In our casting gripper one air cylinder closes two jaws. You design the piece on its piston rod that spreads the two rollers on the jaws' tails; 40 a year.

The cylinder's axis is the datum. The rod ends in an M12 x 1.25 male thread, 22 mm long, pushes with 1,870 N and travels 80 mm. The rollers are 24 mm in diameter and 15 mm wide, one on each side. With the jaws open, their centres are 20 mm off the axis. On the largest biscuit they are 40 mm off, on the smallest about 46 mm. Along the axis the centres lie about 101 mm ahead of the cylinder's front face with the jaws open, and 96 mm when they grip. The rod's shoulder, which your piece sits against, stands 8 mm ahead of that face when the rod is drawn in.

From 40 mm outwards each roller needs at least 5.5 kN, about the same everywhere. Before that, only quick travel counts.

Side plates 38 mm apart enclose it all. Each has a greased groove along the axis, 8.2 mm wide and 4.5 mm deep, to keep side load off the rod. It is hot, with metal dust about.

Constant force over a range of sizes means a constant slope, so this is a double wedge. Each roller gets half the push, 935 N. At 7.5° that becomes 935 / tan 7.5° = 7.1 kN, which leaves 1.6 kN for friction above the 5.5 kN asked. The slope is 65 mm long, and the 57 mm of it that the rod's travel uses gain 7.5 mm a side, which covers the 6 mm between largest and smallest biscuit and leaves some for the jaws' give. Ahead of it a 40° ramp, 23 mm long, moves the rollers another 20 mm quickly.

The body is 20 mm thick, wider than the rollers. A tongue 8 mm wide and 46 mm across stands out on both sides and runs in the grooves, with 1 mm fillets at its roots. The rear face is tapped M12 x 1.25.

A roller's line contact presses with about 1,200 MPa, so soft steel would dent. I mill the piece from 16MnCr5, case-harden it and grind both slopes.

The part in FreeCAD (millimetres):

```python
"""Crosshead. A wedge that spreads the jaws' rollers."""

import math
import FreeCAD as App
import Part
from FreeCAD import Vector

ROD_STANDS = 8
ROD_NOSE = (12, 1.25, 22)
CHEEK_GAP = 38
JAW_PIVOT = (166, 48)
JAW_TAIL = (-70, -8)
FINGER_T = 15
ROLLER = (8, 24, FINGER_T)  # yoke track roller NATV 8
WEDGE_T, WEDGE_KNEE, WEDGE_L, WEDGE_SLOPE, WEDGE_RAMP = 20, 65, 88, 7.5, 40  # the ramp swings the jaws in, the slope grips with the same force on any biscuit
GRIP_OUT = 23
TONGUE = (8, CHEEK_GAP + 8)
TONGUE_ROOT = 1


def polar(centre, radius, degrees):
    return (centre[0] + radius * math.cos(math.radians(degrees)), centre[1] + radius * math.sin(math.radians(degrees)))


WEDGE_X = ROD_STANDS + GRIP_OUT
WEDGE_TOUCH = polar((JAW_PIVOT[0] + JAW_TAIL[0] - WEDGE_X, JAW_PIVOT[1] + JAW_TAIL[1]), ROLLER[1] / 2, 270 - WEDGE_SLOPE)


def block(xs, ys, zs):
    return Part.makeBox(abs(xs[1] - xs[0]), abs(ys[1] - ys[0]), abs(zs[1] - zs[0]), Vector(min(xs), min(ys), min(zs)))


def both(size, middle=0):
    return (middle - size / 2, middle + size / 2)


def drilled(d, depth):
    return Part.makeCylinder(d / 2, depth, Vector(0, 0, 0), Vector(1, 0, 0))


def wedge_outline(stock=0):
    """From the piston rod's end; stock: what the slopes keep for the wheel."""
    rear, knee = [WEDGE_TOUCH[1] + (WEDGE_TOUCH[0] - x) * math.tan(math.radians(WEDGE_SLOPE)) for x in (0, WEDGE_KNEE)]
    ramp = math.tan(math.radians(WEDGE_RAMP))
    side = [(0, rear + stock), (WEDGE_KNEE - stock / (ramp - math.tan(math.radians(WEDGE_SLOPE))), knee + stock * ramp / (ramp - math.tan(math.radians(WEDGE_SLOPE)))),
            (WEDGE_L, knee - (WEDGE_L - WEDGE_KNEE) * ramp)]
    return [(x, -y) for x, y in side] + side[::-1]


points = [Vector(x, y, -WEDGE_T / 2) for x, y in wedge_outline()]
head = Part.Face(Part.makePolygon(points + points[:1])).extrude(Vector(0, 0, WEDGE_T))
head = head.fuse(block((0, WEDGE_L), both(TONGUE[0]), both(TONGUE[1]))).removeSplitter()
roots = [edge for edge in head.Edges
         if abs(abs(edge.CenterOfMass.y) - TONGUE[0] / 2) < 0.001 and abs(abs(edge.CenterOfMass.z) - WEDGE_T / 2) < 0.001]
head = head.makeFillet(TONGUE_ROOT, roots)
d, pitch, length = ROD_NOSE
head = head.cut(drilled(d, length + 2 * pitch))
head = head.cut(drilled(round(d - pitch + 0.01, 1), length + 5 * pitch))

result = head
Part.show(result)
```
